The turning output of a robot's base and shoulder joints needs a flange that bolts to the next arm piece. Datum: the face that meets this piece.

- Next piece: a recess Ø146 × 9 deep. Twelve M6 hexagon screws already stand in it on Ø131, with 10 mm heads and Ø11 washers. Once the joint is in place, a spanner reaches them only from the side, through an 8 mm gap. A radial M4 screw, 3.8 mm from the datum, fixes the angle. The nearest M6 stands 10° from it, anticlockwise as seen from the joint.
- Joint side: a 0.2 mm shim on the bearing's inner ring (bore 80) starts at 24.8. Its exact thickness is chosen to nip the ring by 0.02 mm. A hub with a Ø80 spigot 1.5 mm high takes eight M8 on Ø62.
- A lip seal runs on Ø90 from 18.5 to 24.5.
- A cable tube Ø15 passes through; its Ø32 × 2 flange has three M3 on Ø24.
- Peak 459 N m.
- 2,000 a year.

Since the screws stand in place first, the flange has to go over their heads. Twelve keyholes do this: Ø12.2 eyes pass the heads, and a 10° turn brings 6.6 mm slots under the washers. The eyes leave only 1.3 mm of rim, which carries little, as the clamping is at the slots.

At 10 N m each M6 gives about 8.3 kN. Twelve at 65.5 mm radius with friction 0.15 hold 980 N m, over twice the peak.

The piece is turned from C45 and the keyholes milled. Steel suits the seal, which runs directly on the Ø90 neck; this track is ground and nickel plated. The neck's end clamps the bearing through the shim, and a shallow recess centres on the hub's spigot.

The M8 heads are sunk, since this face must lie flat in the next piece. The cable tube's flange sits in a recess 5.5 mm deep for the same reason.

The model, in build123d:

```python
"""Large output flange."""

import math
from dataclasses import dataclass
from types import SimpleNamespace as Sizes
from build123d import *

SHOULDER_OFFSET = 197
SLIP = 0.02
PORT_PLAY = 0.06
LEAD = 0.4  # lead-in chamfer
SHIM = 0.2
PITCH = {2: 0.4, 2.5: 0.45, 3: 0.5, 4: 0.7, 5: 0.8, 6: 1, 8: 1.25}
CLEAR = {2: 2.4, 2.5: 2.9, 3: 3.4, 4: 4.5, 5: 5.5, 6: 6.6, 8: 9}
SEAT = {3: 6.1, 4: 7.6, 5: 9.1, 6: 10.6, 8: 14}  # counterbores
BIG = Sizes(name="Large", neck=76, flange=73, thick=9, gap=8, circle=65.5, m=6, n=12, twist=10, screw=20, washer=(11, 1.6), grams=7, eye=12.2, lock=(4, 10, 3.8))
ARM_CORE = Sizes(
    name="Arm", bearing=(25, 37, 7), code="6805", race=14.4, seal=(25, 32, 4), tail=(15, 21, 4), tail_code="6702", spring=(30, 36.5, 1.5), newtons=60, spring_kind="wave spring washer",
    keeper=Sizes(bore=17, r=27, thick=2.66, screws=(22, 3, 8), lip=1.2, clip=(23.9, 1.2)),
    nose=11, bore=8, clip=(21, 1.2), key=(3, 10, 1.8), drive_pin=(3, 12), tube=7.5, tube_bore=6, tube_flange=(16, 2), tube_sink=5.5, tube_screws=(12, 3, 8),
    floor=5.5, disc=(25.5, 3.5), pilot=21, boss=13.8, clutch=(3, 1.21, 0.8), tongue=(18, 5.5), star=(26.5, 36, 1.52), tooth=7, preload=1.9, preload_screws=(17.5, 3, 8),
    pin=(34, 6, 3.5), solenoid=(19, 14, 10), nut=(12, 2), lift=15, dowel=(5, 24), magnet=(13, 20), encoder=(70, 40), encoder_holes=[(29, 14), (29, -14), (-29, -14)])
WRIST_CORE = Sizes(
    name="Wrist", bearing=(15, 24, 5), code="6802", race=8.95, seal=(15, 21, 3), tail=(10, 15, 4), tail_code="6700", spring=(19, 23.5, 1), newtons=100, keeper=None,
    spring_kind="nested wave spring, three turns of wire 0.24 thick, three waves,",
    nose=7, bore=5.5, clip=(13.4, 1), key=(2, 6, 0.8), drive_pin=(2, 8), tube=5, tube_bore=3.75, tube_flange=(10, 1.5), tube_sink=4, tube_screws=(7.6, 2, 5),
    floor=4.5, disc=(18, 2.5), pilot=14.2, boss=9.5, clutch=(2, 0.91, 0.5), tongue=(12, 4), star=(19, 26, 0.91), tooth=5, preload=1.52, preload_screws=(12, 2, 6),
    pin=(24, 5, 3), solenoid=(13, 14, 8), nut=(10, 2), lift=12, dowel=(3, 20), magnet=(9, 15), encoder=(54, 30), encoder_holes=[(22, 10), (22, -10), (-22, -10)])
SUPPORT = 3.04
BOARD = 1.6
BOARD_LIFT = 15
SPACER = 3
SPIGOT = 1.5
LIP = 1.5
READ_GAP = 1.5
LARGE_END = Sizes(name="Large", coupling=BIG, roller=(80, 120, 16), grams=(402, 298), retainer=8, seal=(90, 104, 6), cord=1.5,
                  retainer_screws=(66, 5, 16, 8), flange_screws=(31, 8, 25, 8))
LARGE_SHELL = Sizes(name="Large", r=77, bore=72, port=109, rim=66, top=105, edge=6, lip=3, ribs=8, rear=39, stator=52, sleeve=57,
                    posts=(65, 4, 4, 15), rear_screws=(58, 4, 12), window=(24, 34, 59), hub=24, web=4, corner=3, way=(54, 22), leads=16)
LARGE_SHELL.board = Sizes(onward="port", fuse=None, row=-38, cooled=True, notches=(57, 52), ties=(-39, 46),
                          sockets=[(-45.5, 27, 270), (-56, -14, 0), (31, 26, 270), (27, -9, 0), (-1.9, -24, 270), (-4, 45, 180), (-20, 36, 90)])
ARM_CORE.encoder_socket, WRIST_CORE.encoder_socket = (-27, 14, 90), (-20.5, 10, 90)
GEAR_32 = Sizes(size=32, kind="high torque cup", ratio=120, rated=178, average=281, peak=459, spline=(55, 14), screws=(50, 5, 25, 16), teeth=40.6, cup=23.8, boss=(26, 6.5), bore=13,
                boss_screws=(20, 8, 25, 8), washer=2.5, grams=(430, 125, 318))
MOTOR_104 = Sizes(stack=26, coil=5.5, gap=36, bore=23.5, rim=2.2, torque=3.6, amps=25, rpm=3600, grams=(505, 260, 330))
COIL_ROOM = 3
ADAPTER = 3


def joint_size(name, shell, end, core, gear, motor, out, hub_seat, cavity, ledge, clutch):
    """One size of joint module, with the heights of its stack. out: output end to port axis; ledge: bore radius and thickness; clutch: the brake's spring, its newtons and its strip."""
    j = Sizes(name=name, housing=f"{name} housing", shell=shell, end=end, coupling=end.coupling, port=end.coupling, core=core, gear=gear, motor=motor,
              out=out, hub_seat=hub_seat, cavity=cavity, ledge=ledge[0], clutch=clutch[0], strip=clutch[1])
    j.z_face = -out - end.coupling.gap - end.coupling.thick
    j.z_roller = -out + end.retainer
    j.z_cup = j.z_roller + hub_seat + SHIM
    j.z_spline = j.z_cup + gear.cup
    j.z_adapter = j.z_spline + gear.spline[1]
    j.z_seat = j.z_adapter + ADAPTER
    j.z_ledge = j.z_seat + ledge[1]
    j.z_shoulder = j.z_adapter + core.seal[2] + 2
    j.z_front = j.z_shoulder + (core.spring[2] if core.keeper else 0)
    j.z_stator = shell.rear - COIL_ROOM - motor.coil - motor.stack
    j.z_back = shell.rear + core.floor - core.bearing[2] - (core.keeper.thick if core.keeper else LIP + core.spring[2])
    j.z_pockets = max(j.z_ledge + 3, j.z_spline + gear.screws[2] + gear.screws[1] - 0.5)
    return j


for core in (ARM_CORE, WRIST_CORE):
    core.z_hub = core.floor + 0.5
    core.z_spring = core.z_hub + core.disc[1]
    core.z_drive_pin = core.z_spring + core.drive_pin[0] / 2 + 1
    core.z_star = core.z_spring + sum(core.clutch)
    core.z_land = core.z_star + core.star[2] + core.clutch[2]
    core.z_support = core.floor + core.lift
    core.z_encoder = core.z_support + SUPPORT + SPACER
    core.z_magnet = core.z_encoder + BOARD + READ_GAP
    core.z_board = core.z_support + SUPPORT + BOARD_LIFT
    core.z_bush = core.z_board + BOARD / 2
LARGE = joint_size("Large", LARGE_SHELL, LARGE_END, ARM_CORE, GEAR_32, MOTOR_104, SHOULDER_OFFSET - LARGE_SHELL.port - BIG.gap, 19, 56, (40, 10), (230, 0.62))


def polar(r, degrees):
    return (r * math.cos(math.radians(degrees)), r * math.sin(math.radians(degrees)))


def circle(r, count, start=0):
    return [polar(r, start + k * 360 / count) for k in range(count)]


def below(z):
    return Plane((0, 0, z), (1, 0, 0), (0, 0, -1))


def beside(r, z, degrees=0):
    """The plane that touches radius r at height z, so many degrees from the +x side."""
    return Plane((*polar(r, degrees), z), polar(1, degrees + 90), polar(1, degrees))


def chamfered(line, side):
    """Corners (r, z) or (r, z, chamfer) of a turned outline from its lower to its upper end face; side is 1 outside, -1 in a bore."""
    ends = [(line[0][0] - side, line[0][1]), *line, (line[-1][0] - side, line[-1][1])]
    points = []
    for before, (r, z, *edge), after in zip(ends, ends[1:], ends[2:]):
        for other in (before, after) if edge else ():
            share = edge[0] / math.dist(other[:2], (r, z))
            points.append((r + (other[0] - r) * share, z + (other[1] - z) * share))
        points += [] if edge else [(r, z)]
    return points


def half_section(outside, inside):
    with BuildSketch(Plane.XZ) as sketch:
        Polygon(*chamfered(outside, 1), *chamfered(inside, -1)[::-1], align=None)
    return sketch.sketch


def wall(r, low, high, edge=LEAD):
    return [(r, low, edge), (r, high, edge)] if edge else [(r, low), (r, high)]


@dataclass
class Holes:
    """Like holes in one face; the plane's z points out of the metal. kind: drill, tap or ream; seat: a counterbore's diameter and depth; sink: a countersink's diameter."""
    name: str
    plane: Plane
    at: list
    d: float
    depth: float
    kind: str = "drill"
    through: bool = True
    seat: tuple = None
    fine: float = None
    sink: float = None

    @property
    def pitch(self):
        return self.fine or PITCH[self.d]

    @property
    def core(self):
        """The tap drill's diameter and depth."""
        return round(self.d - self.pitch + 0.001, 2 if self.d < 3 else 1), self.depth + 2 * self.pitch


def tapped(name, plane, at, m, depth, through=False, fine=None):
    return Holes(name, plane, at, m, depth, "tap", through, fine=fine)


def counterbored(name, plane, at, m, depth, sink=None):
    return Holes(name, plane, at, CLEAR[m], depth, seat=(SEAT[m], sink or m + 0.2))


def drill(*patterns):
    """Cuts hole patterns into the part that is being built."""
    for h in patterns:
        steps = [(h.d, h.depth), *([h.seat] if h.seat else []), *([h.core] if h.kind == "tap" and not h.through else [])]
        with Locations(*[h.plane.location * Pos(x, y) for x, y in h.at]):
            for d, depth in steps:
                Cylinder(d / 2, depth, align=DOWN, mode=Mode.SUBTRACT)
            if h.sink:
                Cone(0, h.sink / 2, h.sink / 2, align=DOWN, mode=Mode.SUBTRACT)


DOWN = (Align.CENTER, Align.CENTER, Align.MAX)
CENTRE = [(0, 0)]


def keyholes(c):
    with BuildSketch() as sketch:
        with BuildLine(mode=Mode.PRIVATE):
            track = CenterArc((0, 0), c.circle, c.twist, c.twist)
        with PolarLocations(0, c.n):
            SlotArc(track, CLEAR[c.m])
        with Locations(*circle(c.circle, c.n, 2 * c.twist)):
            Circle(c.eye / 2)
    return sketch.sketch


def flange_lock(c):
    m, length, z = c.lock
    return tapped("lock screw", beside(c.flange, z), CENTRE, m, length - (c.neck - c.flange) + 2 * PITCH[m])


def flange_rim(c):
    return wall(c.flange - PORT_PLAY, 0, c.thick)


def flange_height(e):
    return e.coupling.thick + e.coupling.gap + e.retainer


def output_flange_outline(j):
    c, k, top = j.coupling, j.core, flange_height(j.end)
    neck, hub, sink = j.end.seal[0] / 2, j.end.roller[0] / 2, k.tube_flange[0] + 0.1
    return ([*flange_rim(c), (neck, c.thick), (neck, top - SHIM, 0.8)],
            [(sink, 0, LEAD), (sink, k.tube_sink), (k.tube, k.tube_sink, 0.3), (k.tube, top - SPIGOT), (hub + SLIP, top - SPIGOT), (hub + SLIP, top - SHIM, 0.3)])


def output_flange_holes(j):
    (r, m, _, count), (tr, tm, tlength) = j.end.flange_screws, j.core.tube_screws
    return [counterbored("hub screws", below(0), circle(r, count), m, flange_height(j.end) - SPIGOT),
            tapped("cable tube screws", below(j.core.tube_sink), circle(tr, 3), tm, tlength - j.core.tube_flange[1] + 2 * PITCH[tm])]


j = LARGE

with BuildPart() as flange:
    revolve(half_section(*output_flange_outline(j)), Axis.Z)
    extrude(keyholes(j.coupling), j.coupling.thick, dir=(0, 0, 1), mode=Mode.SUBTRACT)
    drill(*output_flange_holes(j), flange_lock(j.coupling))

result = flange.part
```
